A house voltage stabiliser hangs on a hallway wall. Design its cover, which closes the front, the sides and the rear corners. We need 3,000 a year.

Datum: x from the middle, z from the lower edge, depth from the end plates' front flanges.

- The end plates span 450 in height. Their M4 threads lie at x ±65, depth 0, and at x ±131.5, depth 89, all 10 from the ends.
- A front panel of 78 x 115 x 6.5, centred at z 67.5, must not stand proud. Its 2.2 mm screws sit at x ±20, z 21.5 and 118.5. Breaker and display need x ±27, z 44 to 114 open.
- An earth stud goes inside the front at x 100, z 22.
- The cover comes off forwards over wiring 226 wide. The upper plate and the air guide below it are lifted out first. The lower plate stays, with flanges 263 wide and 18 high; a slanting one, 14 long, stands at each rear corner.
- A spanner must reach the wall screws at x ±124, depth 150.5, from the side.
- No finger may get in, also at the back sheet's corners at x ±116, depth 138, which are rounded at 3.

The cover must close the case, yet slide off forwards over the wiring. I fold it from 1 mm DC01 sheet, laser-cut and powder-coated. At 3,000 a year that saves a press tool.

- **Front:** a recess 159 wide and 9 deep takes the 6.5 panel and the front screws' heads. Its four upright folds also stiffen the thin face. The earth stud gets the plain strip beside it.
- **Opening:** 64 x 90, so the panel overlaps it by 7 at each side and by 10 or more above and below.
- **Rear edges:** they turn in at 45 degrees over 16.5. The mouth between them is 230.6, which clears the 226 of wiring. The slope also leaves 19.5 in front of the wall screws' seats for the spanner. The edges end 0.5 off the back sheet's rounded corners, so no finger gets in there.
- **Notches:** the turned-in edges stop 18.5 above the lower end, so they pass over the lower plate's 18 mm flanges. Its slanting corner flanges fill the notches but for gaps of about 5, too narrow for a finger.
- **Screw holes:** 5 mm for M4. The 0.5 of play each way takes up the scatter of the bends.

The model, in FreeCAD:

```python
"""Cover. x runs from the middle and z from the lower edge; y = 0 lies 70.5 behind the end plates' front flanges."""

import math

import FreeCAD as App
import Part
from FreeCAD import Vector

BOTTOM = 60  # height of the cover's lower edge in the whole product; subtracted again below
CASE_H = 450
TOP = BOTTOM + CASE_H
SIDE_X = 132.5
FRONT_Y = -80.5
COVER_T = 1
CORNER_R = 12
RECESS_X = 79.5
RECESS_DEPTH = 9  # its sides slope at 45 degrees
RECESS_Y = FRONT_Y + RECESS_DEPTH
CHAMFER_Y = 52
CHAMFER = 16.5
NOTCH_Y, NOTCH_H = CHAMFER_Y - COVER_T, 18.5  # the returns end above the bottom plate's flanges, and slide forward over them
SCREW_INSET = 10  # from the cover's ends
COVER_HOLE = 5  # takes up the scatter of the bends between the screws
FRONT_SCREW_X = 65
SIDE_SCREW_Y = 18.5
SCREW_LEVELS = (BOTTOM + SCREW_INSET, TOP - SCREW_INSET)
CUTOUT_W, CUTOUT_H, CUTOUT_R, CUTOUT_Z = 64, 90, 2, BOTTOM + 70  # behind the bezel
WALL_Y = 81.5
BEZEL_Z = BOTTOM + 67.5
TAPPING_CLEAR = 2.5
BEZEL_BOSSES = [(x, y) for x in (-20, 20) for y in (-46, 51)]


def both_sides(half):
    """A line of points on the right, preceded by its mirror image."""
    return [(-x, y) for x, y in reversed(half)] + list(half)


def shifted(points, by):
    """The line through the points, moved to its left."""
    ways = [(b - a).normalize() for a, b in zip(points, points[1:])]
    lefts = [Vector(-w.y, w.x, 0) for w in (ways[0], *ways, ways[-1])]
    return [p + (a + b) * (by / (1 + a.dot(b))) for p, a, b in zip(points, lefts, lefts[1:])]


def rounded(corners, radii):
    """Face of a polygon with a radius at each corner, 0 for a sharp one."""
    bends = []
    for k, (corner, radius) in enumerate(zip(corners, radii)):
        before = (corner - corners[k - 1]).normalize()
        after = (corners[(k + 1) % len(corners)] - corner).normalize()
        half = before.getAngle(after) / 2
        reach = radius * math.tan(half)
        middle = corner + (after - before).normalize() * (radius / math.cos(half) - radius)
        bends.append((radius, corner - before * reach, middle, corner + after * reach))
    edges = []
    for k, (radius, start, middle, end) in enumerate(bends):
        edges.append(Part.LineSegment(bends[k - 1][3], start).toShape())
        if radius:
            edges.append(Part.Arc(start, middle, end).toShape())
    return Part.Face(Part.Wire(edges))


def folded(points, thickness, radii):
    """Section of a folded sheet: one face runs through the points, the metal lies to its left; radii are inside."""
    points = [Vector(x, y, 0) for x, y in points]
    other = shifted(points, thickness)
    point_radii, other_radii = [0], [0]
    for k, radius in enumerate(radii, 1):
        turns_left = (points[k] - points[k - 1]).cross(points[k + 1] - points[k]).z > 0
        point_radii.append(radius + thickness * turns_left)
        other_radii.append(radius + thickness * (not turns_left))
    point_radii.append(0)
    other_radii.append(0)
    return rounded(points + other[::-1], point_radii + other_radii[::-1])


COVER_LINE = both_sides([(RECESS_X, RECESS_Y), (RECESS_X + RECESS_DEPTH, FRONT_Y), (SIDE_X, FRONT_Y), (SIDE_X, CHAMFER_Y), (SIDE_X - CHAMFER, CHAMFER_Y + CHAMFER)])
COVER_RADII = [CORNER_R - COVER_T if (abs(x), y) == (SIDE_X, FRONT_Y) else COVER_T for x, y in COVER_LINE[1:-1]]

cover = folded(COVER_LINE, COVER_T, COVER_RADII).extrude(Vector(0, 0, CASE_H))

# Openings in the front
cutout = Part.makeBox(CUTOUT_W, -FRONT_Y, CUTOUT_H, Vector(-CUTOUT_W / 2, FRONT_Y, CUTOUT_Z - BOTTOM - CUTOUT_H / 2))
cutout = cutout.makeFillet(CUTOUT_R, [e for e in cutout.Edges if e.BoundBox.YLength > 1])
openings = [cutout]
for x, y in BEZEL_BOSSES:
    openings.append(Part.makeCylinder(TAPPING_CLEAR / 2, -FRONT_Y, Vector(x, FRONT_Y, BEZEL_Z + y - BOTTOM), Vector(0, 1, 0)))
for x in (-FRONT_SCREW_X, FRONT_SCREW_X):
    for z in SCREW_LEVELS:
        openings.append(Part.makeCylinder(COVER_HOLE / 2, -FRONT_Y, Vector(x, FRONT_Y, z - BOTTOM), Vector(0, 1, 0)))

# Openings through both sides
for z in SCREW_LEVELS:
    openings.append(Part.makeCylinder(COVER_HOLE / 2, 4 * SIDE_X, Vector(-2 * SIDE_X, SIDE_SCREW_Y, z - BOTTOM), Vector(1, 0, 0)))
openings.append(Part.makeBox(4 * SIDE_X, WALL_Y - NOTCH_Y, NOTCH_H, Vector(-2 * SIDE_X, NOTCH_Y, 0)))

result = cover.cut(openings)
Part.show(result)
```
